A finger nut on a caliper is split lengthwise in two. This part joins the halves, lets them rock open and shuts them again.

- The two bodies together are 6 mm in diameter, with a 1.4 mm slit between them. The part goes round them, 9 mm behind the front of the nut.
- It lies in a recess of 10.3 mm diameter in the nut's head, which is 6.4 mm long and ends 5.5 mm behind it. A lip holds it from the front, down to 8.6 mm diameter, and is folded to suit its thickness.
- Each half grips it only in the middle of its arc; beside the slit it is free to bend, over about 140° of arc at mid-width for each crossing.
- Each half rocks 7° when pinched, and must return when let go.
- Neither half may move outward by more than 0.1 mm.
- Pinching should take no more than about 15 N.
- 2,000 a year.

One flat ring can be hinge, return spring and retainer together. Its bore is 6.1 mm, so the bodies can move out only 0.05 mm a side. Its outside is 10 mm, which drops into the recess and leaves 0.7 mm under the lip.

The thickness is the real choice. The ring bends across the slit, by 7° on each side, and stress rises with thickness. At 0.3 mm I estimate a pinch of about 10 N and 860 MPa, with some 1,140 MPa at the inner edge. Both figures are to be tested. They call for spring steel, hard but not brittle. The 10 N holds only at the back end of the head, 5 mm behind the ring. At the middle of the head, half as far back, the pinch is about 20 N and misses the 15 N. Fingertips cover the whole head, so the ring must be thinner than the 0.3 mm drawn. The pinch goes with the cube of the thickness: 0.25 mm would bring it to about 12 N at the middle, and lower the stress too. Whether so thin a ring still shuts the halves is to be tested.

The ring is laser cut from strip bought already hardened, because so thin a ring could warp if hardened afterwards. Tumbling takes off the burr, which would otherwise scrape the nut's bodies and start cracks at the inner edge.

The model, in FreeCAD:

```python
"""Nut washer."""

import FreeCAD as App
import Part
from FreeCAD import Vector

WASHER_D, WASHER_BORE, WASHER_T = 10, 6.1, 0.3  # the ring round both bodies keeps the halves together

# Hinge and return spring of the nut halves, of hardened strip
washer = Part.makeCylinder(WASHER_D / 2, WASHER_T).cut(Part.makeCylinder(WASHER_BORE / 2, WASHER_T))

result = washer
Part.show(result)
```
